Design the rotor that pulls pool water up through a cleaner's filters: about 20 m³/h at 2,800 rpm, with 0.35 N m available and 0.8 N m at start. It turns anticlockwise seen from above, in an upright duct 68 mm in bore whose flared mouth lies at height 0; fixed vanes begin at 21 mm, round a hub with a hollow 17 mm wide and 14.5 mm deep in its underside. The motor's 8 mm stainless shaft comes from below and ends at 17 mm. It has a flat 1 mm deep from 1.5 mm upward, and an M4 thread in its end. Fine grit passes the filters, and the water is chlorinated or salted. 20,000 a year.

Five blades with a pitch of 65 mm would move 3.0 m/s at 2,800 rpm. Through the 3,020 mm² between hub and tips that is 33 m³/h without slip, so 20 m³/h leaves a realistic margin for slip.

Glass-filled PP resists pool water and is stiff enough for thin blades. Each blade spans 64°, together 320°, so none hides another from above. The mould halves can meet along the blades and climb to the next one by ramps in the gaps, without slides.

A blade's upper face is a helix; the underside arches from 0.9 mm at both edges to 2.2 mm in the middle. Tips at 33.3 mm radius clear the duct by at least 0.7 mm. The blades start 5 mm above the mouth, clear of its flare.

The 24 mm hub is cored by a ring-shaped groove to keep its walls even. Its bore has a flat 15 mm long, which sees about 23 MPa at the starting torque, and one M4 screw holds it down. Bore and flat have no draft: they are 8.02 mm across, and 3.02 mm from the axis, over all 15 mm. A draft of 0.6° would set the flat 0.16 mm further from the shaft at its foot than at its top, and on the top 5 mm alone the pressure would be about 69 MPa. The core pin is polished, and an ejector sleeve round it pushes the hub off.

CAD program (CadQuery, mm):

```python
"""Impeller. The duct's mouth, height 0 in the brief, lies at z = 200."""

import math
import cadquery as cq

DRAFT = 0.6
SLOPE = math.tan(math.radians(DRAFT))
CLEAR = 4.5
MOTOR_SHAFT = 8
IMPELLER_Z, IMPELLER_R, IMPELLER_BLADES, IMPELLER_PITCH = (202, 219), 33.3, 5, 65  # the blades lie just above the duct's lip


def polar(r, angle):
    return r * math.cos(math.radians(angle)), r * math.sin(math.radians(angle))


def turned(*profile):
    """A body of revolution about z."""
    return cq.Workplane("XZ").polyline(profile).close().revolve(360, (0, 0, 0), (0, 1, 0))


def peg(d, root, tip):
    """A drafted boss or core pin along z that is d across at its tip."""
    return turned((0, root), (d / 2 + SLOPE * abs(tip - root), root), (d / 2, tip), (0, tip))


def about_z(angle):
    return cq.Location((0, 0, 0), (0, 0, 1), angle)


BLADE_SPAN, BLADE_Z = 64, sum(IMPELLER_Z) / 2 + 1
BLADE_T, BLADE_EDGE_T = 2.2, 0.9  # a blade's upper face is a helix; its underside arches from one thin edge to the other
BLADE_EDGES = [(angle, BLADE_Z - IMPELLER_PITCH * angle / 360) for angle in (-BLADE_SPAN / 2, BLADE_SPAN / 2)]


def sector(inner, outer, start, end, arch=0):
    """A body that winds about the pump's axis between two radial sections, each (angle, bottom, top); halfway, its underside is lower by the arch."""
    rows = [[a + (b - a) * k / 6 for a, b in zip(start, end)] for k in range(7)]
    rows = [(angle, low - arch * (1 - (k / 3 - 1) ** 2), high) for k, (angle, low, high) in enumerate(rows)]
    sections = [
        cq.Wire.makePolygon(
            [cq.Vector(*polar(r, angle), z) for r, z in ((inner, low), (outer, low), (outer, high), (inner, high))],
            close=True,
        )
        for angle, low, high in rows
    ]
    return cq.Solid.makeLoft(sections)


def under_blades(inner, outer, low):
    """All that lies under the helix through the blades' edges, and under the ramps that lead from each blade to the next."""
    (trail, top), (lead, foot), step = *BLADE_EDGES, 360 / IMPELLER_BLADES
    corners = [(trail, low, top), (lead, low, foot), (trail + step, low, top)]
    first, *others = [
        sector(inner, outer, *ends).moved(about_z(step * k))
        for ends in zip(corners, corners[1:])
        for k in range(IMPELLER_BLADES)
    ]
    return first.fuse(*others)


z0, z1 = IMPELLER_Z
heel = (
    turned((0, z0), (12.3, z0), (12.9, z1), (0, z1))  # below the blades, the hub is drafted downward
    .rotate((0, 0, 0), (0, 0, 1), 180)
    .intersect(under_blades(8, 14, z0 - 2))
)
impeller = peg(24, z0, z1).faces(">Z").edges().fillet(1.5).union(heel)

blade = sector(
    9,
    IMPELLER_R,
    *((angle, z - BLADE_EDGE_T / 2, z + BLADE_EDGE_T / 2) for angle, z in BLADE_EDGES),
    arch=BLADE_T - BLADE_EDGE_T,
)
for k in range(IMPELLER_BLADES):
    impeller = impeller.union(blade.moved(about_z(360 / IMPELLER_BLADES * k)))

impeller = impeller.cut(turned((6.4, z0), (9.8, z0), (9.45, z1 - 2.5), (6.75, z1 - 2.5)))

# bore and flat have no draft, so that the whole flat bears on the shaft
bore = (
    cq.Workplane("XY", origin=(0, 0, z0 - 1))
    .circle((MOTOR_SHAFT + 0.02) / 2)
    .extrude(z1 - z0 - 1)
    .intersect(cq.Workplane("XY", origin=(-1.98, 0, z0)).box(10, 10, 50))
)
impeller = impeller.cut(bore).cut(peg(CLEAR, z1 - 3, z1 + 1))

result = impeller
```
